- Carries the motion of a hand lever through a board's front plate to an upright rod behind it.
- Datum: the lever's pivot, at ON.
- Link pin: 6 mm, 28 mm ahead and 2 mm below. It moves 89° round the pivot, ending underneath.
- Pivot pin: 5.9 mm, crossing the full width of the lever's base, so the link must pass below it.
- Lever: 12 mm thick, in the middle of a hollow base 22 mm wide inside.
- Front plate: 2.5 mm thick, front face 20 mm behind the pivot. Its window is 24 mm wide, from 5 mm above the pivot to 42 mm below.
- Rod: M10, axis 47 mm behind; its lock nut tightens upward against the link 90 mm below. The rod screws through a steel block 14 mm deep, 8 mm high and 20 mm long, centred 77 mm below, which must not turn.
- Load: 960 N along the line from link pin to crank pin, 16° from upright.
- Quantity: 20,000 a year.

A straight bar to the rod would meet the front plate outside its window, so the link rises behind the plate and then hooks forward. It is stamped and bent from 3 mm S355.

- **U shape:** a foot at the bottom joins two legs, 20 mm over the outside. They pass the 24 mm window and leave 14 mm between them for the lever.
- **Hook:** the legs dip under the pivot pin and rise again to the link pin. This is the weakest section, two legs 10.7 mm deep. The force passes 25 mm from it: 960 x 25 = 24 N·m, or 24,000 / 115 = 209 MPa, against a yield of 355.
- **Upright part:** 22 mm deep, because the force runs further from it than from the hook.
- **Rod end:** the lock nut bears on the foot. Windows of 14.2 x 8.2 mm hold the block on both legs.
- **Rod hole:** 10.5 mm, wider than the 9 mm flat between the bends, so it is drilled after bending.

The part in FreeCAD (millimetres):

```python
"""Link."""

import FreeCAD as App
import Part
from FreeCAD import Vector
from math import cos, radians, sin, tan

PLAY = 0.2
SHEET = 2
CRANK_R = 30
CRANK_ON = 178
BLOCK_W = 14
BLOCK_H = 8
ROD_OFFSET = 5
LINK_AT, LINK_W, LINK_D, LINK_T, LINK_R, LINK_HOLE, LINK_NUT_AT = 154, 20, 22, 3, 2.5, 10.5, 13
LINK_KNEES = ((-30, 30), (-30, 25))  # under the pivot, and radius: back edge, front edge
LINK_HOOK = ((36, 1, 16), (11, 2, 8), (1, -4.2, 5), (-37, 8, 6), (-33, -9, 6), (0, -14.5, 40), (18, -16, 25))  # about the pivot
PIVOT = Vector(-72, 245, 0)
PIN_D = 6
THROW = 28
THROW_ON = 184
BASE_H = 130


def polar(radius, angle):
    return Vector(radius * cos(radians(angle)), radius * sin(radians(angle)), 0)


CRANK_PIN = polar(CRANK_R, CRANK_ON)


def outline(*corners):
    """A polygon of (x, y) or (x, y, corner radius)."""
    points = [Vector(c[0], c[1], 0) for c in corners]
    bends = []
    for i, corner in enumerate(corners):
        point = points[i]
        if len(corner) == 2:
            bends.append((point,))
            continue
        radius = corner[2]
        before = (points[i - 1] - point).normalize()
        after = (points[(i + 1) % len(points)] - point).normalize()
        half = before.getAngle(after) / 2
        start = point + before * (radius / tan(half))
        end = point + after * (radius / tan(half))
        middle = point + (before + after).normalize() * (radius / sin(half) - radius)
        bends.append((start, middle, end))
    edges = []
    for i, bend in enumerate(bends):
        edges.append(Part.LineSegment(bends[i - 1][-1], bend[0]).toShape())
        if len(bend) == 3:
            edges.append(Part.Arc(*bend).toShape())
    return Part.Face(Part.Wire(edges))


def channel(width, height, radius, sheet=SHEET):
    """A U of sheet that stands on y = 0."""
    out, inside = width / 2, width / 2 - sheet
    return outline((-out, 0, radius + sheet), (out, 0, radius + sheet), (out, height), (inside, height),
                   (inside, sheet, radius), (-inside, sheet, radius), (-inside, height), (-out, height))


def link_leg():
    """About the rod's axis at the link's foot. Inside the base it hooks under the pivot"""
    half, pivot = LINK_D / 2, PIVOT - CRANK_PIN - Vector(ROD_OFFSET, LINK_AT, 0)
    back, front = [(way * half, pivot.y + y, radius) for way, (y, radius) in zip((1, -1), LINK_KNEES)]
    face = outline((-half, 0), (half, 0), back, *[(pivot.x + x, pivot.y + y, radius) for x, y, radius in LINK_HOOK], front)
    low = Vector(0, 0, -LINK_W)
    leg = face.translated(low).extrude(Vector(0, 0, 2 * LINK_W))
    pin = Part.makeCylinder((PIN_D + PLAY) / 2, 2 * LINK_W, pivot + polar(THROW, THROW_ON) + low)
    nut = Part.makeBox(BLOCK_W + PLAY, BLOCK_H + PLAY, 2 * LINK_W,
                       Vector(-(BLOCK_W + PLAY) / 2, LINK_NUT_AT - BLOCK_H / 2, -LINK_W))
    return leg.cut(pin).cut(nut)


drilled = True

profile = channel(LINK_W, BASE_H, LINK_R, LINK_T).rotated(Vector(0, 0, 0), Vector(0, 1, 0), -90)
part = profile.translated(Vector(BASE_H, 0, 0)).extrude(Vector(-2 * BASE_H, 0, 0))
part = part.common(link_leg())
if drilled:
    part = part.cut(Part.makeCylinder(LINK_HOLE / 2, 2 * BASE_H, Vector(0, -BASE_H, 0), Vector(0, 1, 0)))

result = part
Part.show(result)
```
